A robot arm's turntable runs on a 30 x 42 x 7 mm ball bearing. The inner race stands still. This part closes the race from above and holds the horn of the servo that swivels the arm. Datum: the top face of the inner race, on its axis.

- A hub fills the lower 4.5 mm of the race's bore. Four M3 screws come up through it on a 14 mm circle and end in the horn's threads.
- Horn: 20 mm in diameter, 2.5 mm thick, four M3 threads on the 14 mm circle. Its lower face belongs at 1.5 mm, and it must be central, because the servo has no other guide.
- The inner race is 34 mm across outside. The turning floor round it has a 38 mm hole.
- Loads: 1.08 N m of torque and 2 N m of tilt.
- Volume: 500 a year.

Centring decides this part, so it is turned, from aluminium 6061-T6. Its two round fits share one axis.

Below, a spigot of 29.96 mm enters the 30 mm bore. It is 2 mm long. With the hub's 4.5 mm that makes 6.5 mm in a 7 mm race, so the two never meet and the screws squeeze the race. Above, a recess of 20.1 mm takes the horn with 0.05 mm a side. Its floor is at 1.5 mm, and the 3 mm thick disc leaves a rim 1.5 mm high round the horn.

The flange is 33 mm across. It bears on the inner race only and stays 2.5 mm clear of the turning floor. Four 3.4 mm holes let the screws through to the horn, so the same screws clamp race and horn. A 6.5 mm hole runs through the middle.

The model, in CadQuery:

```python
"""Clamp disc."""

import cadquery as cq

T = 2
M3 = 3.4
EDGE = 0.3  # chamfer on turned pieces, and lead-in of seats
SPLINE_FLOAT = 0.5
HORN_D = 20
HORN_PCD = 14
HORN_EYE = 6.5
HORN_PILOT = HORN_D + 0.1  # a recess that centres the horn
TURNTABLE = (30, 42, 7)  # bearing 6806
FLOOR_Z = 150
HUB_D = 33
DISC_SPIGOT = 2
DISC_T = 3
BASE_HORN = FLOOR_Z + T - SPLINE_FLOAT


def turned(*profile):
    """Revolves (radius, z) corners about z."""
    return cq.Workplane("XZ").polyline(profile).close().revolve(360, (0, 0, 0), (0, 1, 0))


def recess(d, mouth, floor):
    """A bored seat with a lead-in, from z = mouth to z = floor."""
    lead = mouth + (EDGE if floor > mouth else -EDGE)
    return turned((0, mouth), (d / 2 + EDGE, mouth), (d / 2, lead), (d / 2, floor), (0, floor))


r, spigot = HUB_D / 2, TURNTABLE[0] / 2 - 0.02
disc = turned(
    (0, -DISC_SPIGOT),
    (spigot - EDGE, -DISC_SPIGOT),
    (spigot, EDGE - DISC_SPIGOT),
    (spigot, 0),
    (r, 0),
    (r, DISC_T - EDGE),
    (r - EDGE, DISC_T),
    (0, DISC_T),
).cut(recess(HORN_PILOT, DISC_T, BASE_HORN - FLOOR_Z))

# Four holes for a horn's screws, round a centre hole.
horn_bores = (
    cq.Workplane("XY", origin=(0, 0, -DISC_SPIGOT))
    .circle(HORN_EYE / 2)
    .polarArray(HORN_PCD / 2, 45, 360, 4)
    .circle(M3 / 2)
    .extrude(DISC_T + DISC_SPIGOT)
)

result = disc.cut(horn_bores)
```
